Part of a syringe pump's mounting, this piece clamps the pump's metal foot to a plate and backs up the syringe holder beside it. With x from the plate's middle and z from a guide rod behind it, the foot is 5 mm thick and covers x -17 to 1.5 mm from z 23.5 upward, and the plate, which spans x ±35 and ends at z 55, has M3 threads at (-12.5, 44) and (-12.5, 29), with holes through the foot. The holder's back lies 8 mm ahead of the plate; one of its M3 screws passes through at (-5.5, 51) into the plate, and another must end here at (20, 48), where a blocked needle loads it with 40 N downward and 43 N outward. Yearly need is 150, without moulds.

The holder needs a level seat both over the metal foot and beside it. An 8 mm pad with a 5 mm recess does this: 3 mm lies over the foot, and the rest bears directly on the plate.

The recess is 0.3 mm larger than the foot at its sides and lower end, so the pad clamps the foot without placing it. Two countersunk screws go through pad and foot into the plate. Their heads sink 1.7 mm into the 3 mm skin and stay out of the holder's way.

The screw at (20, 48) lies beyond the foot, so it gets a heat-set insert in the full 8 mm. Printed ABS carries these loads there without trouble. The outline runs the plate's full width at the top and narrows below, where nothing bears on it. The 3 mm hole at (1.5, 20.5) meets nothing in plate, foot or holder and can be left out.

It prints on its front with the recess up, which makes the holder's seat flat.

CAD program (build123d, mm):

```python
"""Pump pad."""

from build123d import *

M3_HOLE = 3.4
FLAT_HEADS = {3: (6.72, 2), 5: (11.2, 3), 8: (17.92, 5)}  # ISO 10642: head, key
INSERT_DEEP = 6.5  # hole for a heat-set insert of the slim series (M3 x 4 in 4.0, M4 x 6 in 5.0) and the screw's tip
TOWER_Y = 101.5
BRIDGE_Z = 195
X_ROD_Y = 75.5
CARRIAGE_X = 44
CARRIAGE_W = 70
CARRIAGE_FRONT = -11
CARRIAGE_TOP = 55
TOOL_T = 7
PAD_T = 8
PAD_SCREWS = [(-12.5, 44), (-12.5, 29)]
PUMP_X = 50.5
PUMP_Y = 133
PUMP_Z = 276.5
SPINE_Y = 18
SPINE_T = 8
TAIL = (-23.5, -5, -58)
TAIL_T = 5
HOLDER_SCREWS = [(-12, -6.5, -15.3), (-12, 0, -30.5), (13.5, 0, -33.5)]  # into the pump's metal, the plate and this pad
RIGHT, BACK, UP = Vector(1, 0, 0), Vector(0, 1, 0), Vector(0, 0, 1)
FRONT = -BACK
CUT = Mode.SUBTRACT
BELOW = (Align.CENTER, Align.CENTER, Align.MAX)


def seats(way, *points):
    """Places on a face, their z axes pointing out of it."""
    return [Location(Plane(point, z_dir=way)) for point in points]


def lifted(places, height):
    return [place * Pos(0, 0, height) for place in places]


def moved(by, places):
    return [by * place for place in places]


def outline(corners, plane=Plane.XY):
    """A sketch from corners (a, b), or (a, b, radius) where they are rounded."""
    with BuildSketch(plane) as sketch:
        Polygon(*[corner[:2] for corner in corners], align=None)
        for a, b, *radius in corners:
            if any(radius):
                fillet(sketch.vertices().sort_by_distance((a, b, 0))[0], radius[0])
    return sketch.sketch


def prism(axis, start, end, corners, mode=Mode.ADD):
    """Extrudes an outline along x (drawn in y, z), y (drawn in x, z) or z (drawn in x, y)."""
    plane, way = {"x": (Plane.YZ.offset(start), RIGHT), "y": (Plane.XZ.offset(-start), BACK), "z": (Plane.XY.offset(start), UP)}[axis]
    extrude(outline(corners, plane), amount=end - start, dir=way, mode=mode)


def block(x0, x1, y0, y1, z0, z1, mode=Mode.ADD):
    with Locations(((x0 + x1) / 2, (y0 + y1) / 2, (z0 + z1) / 2)):
        Box(abs(x1 - x0), abs(y1 - y0), abs(z1 - z0), mode=mode)


def holes(places, d, depth, mouth=0):
    """Holes into a face, with a 90 degree countersink or lead-in if the mouth is wider."""
    with Locations(*places):
        Cylinder(d / 2, depth, align=BELOW, mode=CUT)
        if mouth:
            Cone(d / 2, mouth / 2, (mouth - d) / 2, align=BELOW, mode=CUT)


def countersinks(places, depth):
    holes(places, M3_HOLE, depth, FLAT_HEADS[3][0])


def insert_holes(places, depth=INSERT_DEEP, thread=3):
    holes(places, thread + 1, depth)


CARRIAGE_AT = Pos(CARRIAGE_X, TOWER_Y + X_ROD_Y, BRIDGE_Z)
TOOL_AT = CARRIAGE_AT * Pos(0, CARRIAGE_FRONT, 0)
PAD_AT = TOOL_AT * Pos(0, -TOOL_T, 0)
PUMP_AT = Pos(PUMP_X, PUMP_Y, PUMP_Z)
PAD_SEATS = seats(FRONT, *[(x, 0, z) for x, z in PAD_SCREWS])
TAIL_SEATS = moved(PUMP_AT.inverse() * PAD_AT, lifted(PAD_SEATS, TAIL_T)) + seats(FRONT, (HOLDER_SCREWS[1][0], SPINE_Y + SPINE_T - TAIL_T, HOLDER_SCREWS[1][2]))
PAD_INSERTS = moved(PUMP_AT, seats(FRONT, (HOLDER_SCREWS[2][0], SPINE_Y, HOLDER_SCREWS[2][2])))

half, (left, right, foot) = CARRIAGE_W / 2, TAIL
pump = (PAD_AT.inverse() * PUMP_AT).position
with BuildPart() as pad:
    prism("y", -PAD_T, 0, [(-half, CARRIAGE_TOP), (-half, 24), (-14, 3.5), (22, 3.5), (22, 21), (half, 34), (half, CARRIAGE_TOP)])
    block(pump.X + left - 0.3, pump.X + right + 0.3, -TAIL_T, 0, pump.Z + foot - 0.3, CARRIAGE_TOP, CUT)  # recess for the pump's metal foot
    holes(moved(PAD_AT.inverse() * PUMP_AT, lifted(TAIL_SEATS[2:], PAD_T - TAIL_T)), M3_HOLE, PAD_T)
    countersinks(lifted(PAD_SEATS, PAD_T), PAD_T)
    insert_holes(moved(PAD_AT.inverse(), PAD_INSERTS), PAD_T)
    holes(seats(FRONT, (1.5, -PAD_T, 20.5)), 3, PAD_T)

result = pad.part
```
